- Links the roll and bend joints of a small robot wrist. Datum: where both axes cross; x forward along the roll axis, z up along the bend axis.
- Roll horn, behind: two arms, 31 mm tip to tip, upright, 1.5 thick, front face at x = −30.5. Fixed by 1.6 mm screws at z = ±8.5 and a central M2. The forearm ends at x = −34.5.
- Bend servo, on top, shaft down: tabs bear at z = 29; case 22.8 × 12.2, centred at x = −5.3; 2.2 mm screws at x = 8.5 and −19.1.
- Lower pivot strap: top face at z = −16, 17 wide, two M2 bolts at x = −22.5, y = ±4.5.
- The hand swings ±90°, reaching 23 behind the bend axis between z = −10.5 and 18, and 14 behind it lower down. The bend horn's hub rises to z = 20.2.
- Stall torque 0.22 N m; overhang 0.08 N m. Light. 50 a year.

Everything in front of the forearm hangs on this bracket, so its corner matters most. I make it a C in side view, 17 mm wide, and print it on its side. Each layer then runs round the corner in one piece, where an upright print could peel apart. It is PETG with light infill; the servo window gets support.

The upright is 6 mm thick with its inside at x = −26, 3 mm clear of the swinging hand. The horn lies in a recess 1.5 mm deep, so its arms turn the frame through the recess walls and not through the small screws alone. The screw heads are sunk 2 mm from inside, leaving 2.5 mm under them.

The top arm is also 6 mm and clears the bend horn's hub by 2.8 mm. It has a 3 mm gusset inside the corner and a 6 mm round outside. The foot is 5 mm thick, with pockets that grip the M2 nuts, so the strap comes off with a screwdriver alone.

CAD program (CadQuery, mm):

```python
"""Wrist frame. Rides on the roll servo's horn and carries the bend servo on its top arm."""

import math
import cadquery as cq

FORE_L = 135.5
EDGE = 0.4
LEAD_IN = 0.5
FIT = 0.2
SMALL_PILOT = 1.7
TINY_CLEAR, TINY_SINK = 1.8, 3.6  # 1.6 mm thread-forming screws
SMALL_LEAD_IN = 0.3
M2_CLEAR = 2.3
MIC_L = 22.8
MIC_W = 12.2
MIC_SHAFT = 5.3
MIC_HORN = 13
MIC_HOLES = [(-MIC_SHAFT + x, 0) for x in (13.8, -13.8)]
BAR_R = 15.5
BAR_ROOT_W = 5
BAR_TIP_W = 4
BAR_T = 1.5
BAR_HUB_D = 7
BAR_HOLES = (6.5, 8.5, 10.5, 12.5)
BAR_RUN_OUT = 20
FORE_FRONT = 98
BULKHEAD_T = 9
NOSE_L = 3
ROLL_SEAT_X = FORE_FRONT + NOSE_L - BULKHEAD_T
FRAME_W, FRAME_T, FRAME_NOSE, FRAME_TOP, FRAME_ROUND, FRAME_GUSSET, FRAME_SINK = 17, 6, 11.5, 29, 6, 3, 2
ROLL_HORN_X = ROLL_SEAT_X + MIC_HORN - FORE_L
FRAME_BACK = ROLL_HORN_X - BAR_T
FOOT_Z = -16
FOOT_T = 5
FOOT_X = -18.5
FOOT_BOLT_X = -22.5
FOOT_BOLT_Y = 4.5
M2_NUT_FLATS, NUT_POCKET, NUT_PRESS = 4, 1.4, 0.06
SIDES = (-1, 1)


def cut_pocket(body, pocket, mouth, lead_in=LEAD_IN):
    """Sinks a pocket into the face that its mouth lies on, with a lead-in round its mouth."""
    face = pocket.faces(mouth).val()
    rim = face.outerWire()
    inward = face.normalAt() * -lead_in
    funnel = cq.Solid.makeLoft([rim.offset2D(lead_in, "intersection")[0], rim.translate(inward)], True)
    return body.cut(pocket).cut(cq.Workplane(obj=funnel))


def bar_pocket(plane, depth, gap=0, arms=(BAR_R, -BAR_R)):
    """The tapered arms of a micro servo's horn, each reaching that far along x."""
    taper = (BAR_ROOT_W - BAR_TIP_W) / 2 / (BAR_R - BAR_TIP_W / 2)
    bar = cq.Workplane(plane).circle(BAR_HUB_D / 2 + gap).extrude(-depth)
    for reach in arms:
        side, neck = math.copysign(1, reach), abs(reach) - BAR_TIP_W / 2
        root, tip = BAR_ROOT_W / 2 + gap, BAR_ROOT_W / 2 - taper * neck + gap
        arm = (
            cq.Workplane(plane)
            .moveTo(side * neck, tip)
            .lineTo(0, root)
            .lineTo(0, -root)
            .lineTo(side * neck, -tip)
            .threePointArc((side * (neck + tip), 0), (side * neck, tip))
            .close()
            .extrude(-depth)
        )
        bar = bar.union(arm)
    return bar


BAR_SCREWS = [side * BAR_HOLES[1] for side in SIDES]
FOOT_BOLTS = [(FOOT_BOLT_X, side * FOOT_BOLT_Y) for side in SIDES]

inside, under = FRAME_BACK + FRAME_T, FRAME_TOP - FRAME_T
frame = (
    cq.Workplane("XZ")
    .polyline([
        (FRAME_BACK, FOOT_Z), (FOOT_X, FOOT_Z), (FOOT_X, FOOT_Z + FOOT_T), (inside, FOOT_Z + FOOT_T), (inside, under - FRAME_GUSSET),
        (inside + FRAME_GUSSET, under), (FRAME_NOSE, under), (FRAME_NOSE, FRAME_TOP), (FRAME_BACK, FRAME_TOP),
    ])
    .close()
    .extrude(FRAME_W / 2, both=True)
    .edges(cq.selectors.NearestToPointSelector((FRAME_BACK, 0, FRAME_TOP)))
    .fillet(FRAME_ROUND)
    .faces("|Y")
    .edges()
    .chamfer(EDGE)
)

top = cq.Workplane("XY", origin=(0, 0, FRAME_TOP))
window = top.center(-MIC_SHAFT, 0).rect(MIC_L + 2 * FIT, MIC_W + 2 * FIT).extrude(-FRAME_T)
frame = cut_pocket(frame, window, ">Z")

back = cq.Plane(origin=(FRAME_BACK, 0, 0), xDir=(0, 0, 1), normal=(-1, 0, 0))
frame = cut_pocket(frame, bar_pocket(back, BAR_T, FIT / 2, (BAR_R, -BAR_RUN_OUT)), "<X")

frame = (
    frame.copyWorkplane(cq.Workplane("YZ", origin=(inside, 0, 0)))
    .pushPoints([(0, 0)])
    .cboreHole(M2_CLEAR, BAR_HUB_D, FRAME_SINK, FRAME_T)
    .pushPoints([(0, z) for z in BAR_SCREWS])
    .cboreHole(TINY_CLEAR, TINY_SINK, FRAME_SINK, FRAME_T)
)

for x, y in FOOT_BOLTS:  # the strap's nuts are pressed in, and stay there
    pocket = (
        cq.Workplane("XY", origin=(x, y, FOOT_Z + FOOT_T))
        .polygon(6, (M2_NUT_FLATS - NUT_PRESS) / math.cos(math.pi / 6))
        .extrude(-NUT_POCKET)
    )
    frame = cut_pocket(frame, pocket, ">Z", SMALL_LEAD_IN)

frame = (
    frame.copyWorkplane(cq.Workplane("XY", origin=(0, 0, FRAME_TOP)))
    .pushPoints(MIC_HOLES)
    .hole(SMALL_PILOT, FRAME_T)
    .copyWorkplane(cq.Workplane("XY", origin=(0, 0, FOOT_Z + FOOT_T)))
    .pushPoints(FOOT_BOLTS)
    .hole(M2_CLEAR, FOOT_T)
)

result = frame
```
